On a child's leg brace, a thin sensor cable comes up from the shoe and has to be held against the rigid calf shell, clear of clothing. Its connector near the ankle is parted whenever the foot section comes off.

Datum: the calf shell's axis at knee height.
- The shell's outer radius is 38.3 mm at 255 mm below the datum, 40.3 at 220, 43.6 at 185 and 46 at 149.
- The cable is 2.2 mm thick. It runs straight from radius 42.1 at 262 mm below to radius 47.8 at 160 mm below.
- The connector half to be held is 6 mm in diameter and 20 mm long, starting at the lower end. It has a groove 5 mm in diameter, 9 to 11 mm from that end.
- Pulling the plug must not load the cable.
- Cable and connector go in and out by hand, without tools.
- Rain and sweat; 400 a year.

The shell's surface swells along the run while the cable stays straight, so the guide's back has to follow a curve. I print it in PA12 powder, with its back shaped to the shell for bonding. The nylon also gives enough for snap fits.

The body is a rounded ridge about 102 mm long, open along its outer side. The cable channel is 2.5 mm wide behind a 1.7 mm mouth, so the 2.2 mm cable is pressed in and stays.

Over the lowest 20 mm the body stands further out and is 8.4 mm wide round the connector. The bore there is 6.1 mm behind a 5.2 mm mouth, which springs open by about 0.4 mm a side. Side walls are 1.15 mm. A rib 1.6 mm wide fits the connector's groove with 0.2 mm free at each face, so a pull on the plug ends in the guide and not in the cable.

CAD program (build123d, mm):

```python
"""Cable guide. A channel that is bonded down the calf shell, beside the upright. The cable is pressed in from outside, and its socket clips into the lower end, where a rib in its groove takes the pull."""

import math
from build123d import *

CALF = (51, 1 / 20)
CALF_SWELL = [(-305, 2), (-280, 1.2), (-255, 0), (-220, 0.3), (-185, 1.8), (-149, 2.4), (-124, 1.25), (-99, 0.2), (-70, 0), (-40, 0)]
GUIDE_FROM = -262
GUIDE_TO = -160
LEAD_D = 2.2
LINK_D = 6
LINK_SOCKET = 20
LINK_NECK = (5, 9, 11)  # a groove round its socket: diameter, from, to


def sin(degrees):
    return math.sin(math.radians(degrees))


def cos(degrees):
    return math.cos(math.radians(degrees))


def girth(cone, z):
    return cone[0] + cone[1] * z


def on_cone(cone, angle, z, out=0):
    """A point that lies out from the cone, square to its surface."""
    lean = math.degrees(math.atan(cone[1]))
    r = girth(cone, z) + out * cos(lean)
    return Vector(r * cos(angle), r * sin(angle), z - out * sin(lean))


GUIDE_ENDS = [on_cone(CALF, 0, z, out) for z, out in ((GUIDE_FROM, 4.2), (GUIDE_TO, 4.8))]
GUIDE_LINE = Plane(GUIDE_ENDS[0], x_dir=Vector(0, 1, 0).cross(GUIDE_ENDS[1] - GUIDE_ENDS[0]), z_dir=GUIDE_ENDS[1] - GUIDE_ENDS[0])

with BuildPart() as calf:
    with BuildSketch(Plane.XZ.rotated((0, 0, 180))):
        with BuildLine():
            line = Spline(*[(girth(CALF, z) + full, z) for z, full in CALF_SWELL])
            Polyline(line @ 1, (0, CALF_SWELL[-1][0]), (0, CALF_SWELL[0][0]), line @ 0)
        make_face()
    revolve(axis=Axis.Z)
length = (GUIDE_ENDS[1] - GUIDE_ENDS[0]).length
with BuildPart() as guide:
    with BuildSketch(GUIDE_LINE):
        with Locations((-3.3, 0)):
            Ellipse(5.5, 4.5)
    extrude(amount=length)
    with BuildSketch(GUIDE_LINE):
        with Locations((-3, 0)):
            SlotCenterToCenter(6, LINK_D + 2.4)
    extrude(amount=LINK_SOCKET)
    neck, rib_from, rib_to, clip = LINK_NECK[0] + 0.2, LINK_NECK[1] + 0.2, LINK_NECK[2] - 0.2, (LINK_D + 0.1, LINK_D - 0.8)
    for d, mouth, start, end in ((LEAD_D + 0.3, LEAD_D - 0.5, 0, length), (*clip, 0, rib_from), (neck, neck, rib_from, rib_to), (*clip, rib_to, LINK_SOCKET + 0.3)):
        with BuildSketch(GUIDE_LINE.offset(start)):
            Circle(d / 2)
            Rectangle(6, mouth, align=(Align.MIN, Align.CENTER))
        extrude(amount=end - start, mode=Mode.SUBTRACT)
    add(calf.part, mode=Mode.SUBTRACT)

result = guide.part
```
